Three slot sensors that watch a robot's lift need a firm place on the frame's deck. Taking the deck's top and the robot's centre axis as datum, the sensors' backs stand 126 mm from the axis, facing inward, at heights of 75, 90 and 124 mm, each held by two M3 screws 19 mm apart; the deck offers two M4 threads 116 mm from the axis, 12 mm to each side, and a round cover closes the space at 140 mm radius. A lead may tug at a sensor with 1 N, the moving flag ends 2 mm from the slots' floors, and 300 brackets are needed a year.

Height matters most, because the limit sensors have to trip in the right order with the buffers. All six sensor holes are therefore laser cut in one upright, at fixed heights above a single bend.

The sheet is 2 mm 5052, 40 mm wide and 132.5 mm high. A 1 N tug at the top sensor bends it by 1 × 124³ / (3 × 70,000 × 26.7) = 0.34 mm, well inside the 2 mm to the flag.

The foot turns inward, 20 mm long, so its 4.5 mm holes meet the deck's threads and the upright can stand outside them with its inner face at 126 mm. Its corners reach 129.5 mm from the axis, clear of the cover. The sensor holes are 4.2 mm, for pressed-in M3 nuts, so a sensor can be changed without holding a loose nut in the gap behind.

The part in CadQuery (millimetres):

```python
"""Sensor bracket. z = 0 is the deck's top; x = 0 is the upright's outer face, and the robot's centre axis stands at x = -128."""

import cadquery as cq

CLEARANCE = {2.5: 2.9, 3: 3.4, 4: 4.5, 5: 5.5, 6: 6.6}
LIFT_STROKE = 35
LIMIT_TRAVEL = 1
HOUSING_H = 100
BOTTOM_T = 10
CUP_FLANGE_T = 14
FLAG_Z = 62
FOOT_H = 10
BASE_T = 8
BAY_H = 156
DECK_T = 16
NUT_FLANGE_T = 10
NUT_GAP = 16
LIFT_SPIGOT_H = 10
SENSOR_PITCH = 19
SENSOR_BRACKET_W = 40
FLAG_H = 12
HOME_AT = 2
SENSOR_STEPS = (-FLAG_H / 2 - LIMIT_TRAVEL, FLAG_H / 2 + HOME_AT, FLAG_H / 2 + LIFT_STROKE + LIMIT_TRAVEL)
SHEET_T, BEND_R, FLANGE_W, FLANGE_HOLE = 2, 2, 20, 12
CLINCH_NUTS = {3: (4.2, 6.3, 1.5), 4: (5.4, 7.9, 2)}  # hole, body, height
BASE_TOP = FOOT_H + BASE_T
DECK_Z = BASE_TOP + BAY_H
DECK_TOP = DECK_Z + DECK_T
SHOULDER_Z = DECK_Z + LIFT_SPIGOT_H  # where the ball screw sits on its bearings
CUP_Z = SHOULDER_Z + NUT_GAP + NUT_FLANGE_T
MODULE_Z = CUP_Z + CUP_FLANGE_T + BOTTOM_T + HOUSING_H


def grid(xs, ys):
    return [(x, y) for x in xs for y in ys]


def both(v):
    return -v, v


SENSOR_Z = [MODULE_Z - FLAG_Z - DECK_TOP + step for step in SENSOR_STEPS]
SENSOR_SCREWS = grid(both(SENSOR_PITCH / 2), SENSOR_Z)
SENSOR_BRACKET_H = SENSOR_Z[-1] + 8.5

bend = BEND_R + SHEET_T  # outer radius
bracket = (
    cq.Workplane("XZ")
    .moveTo(-FLANGE_W, 0)
    .lineTo(-bend, 0)
    .tangentArcPoint((0, bend), relative=False)
    .lineTo(0, SENSOR_BRACKET_H)
    .lineTo(-SHEET_T, SENSOR_BRACKET_H)
    .lineTo(-SHEET_T, bend)
    .tangentArcPoint((-bend, SHEET_T), relative=False)
    .lineTo(-FLANGE_W, SHEET_T)
    .close()
    .extrude(SENSOR_BRACKET_W / 2, both=True)
)
flange_holes = (
    cq.Workplane("XY")
    .pushPoints(grid([-FLANGE_HOLE], both(FLANGE_HOLE)))
    .circle(CLEARANCE[4] / 2)
    .extrude(SHEET_T)
)
sensor_holes = (
    cq.Workplane("YZ")
    .pushPoints(SENSOR_SCREWS)
    .circle(CLINCH_NUTS[3][0] / 2)
    .extrude(-SHEET_T)
)

result = bracket.cut(flange_holes).cut(sensor_holes)
```
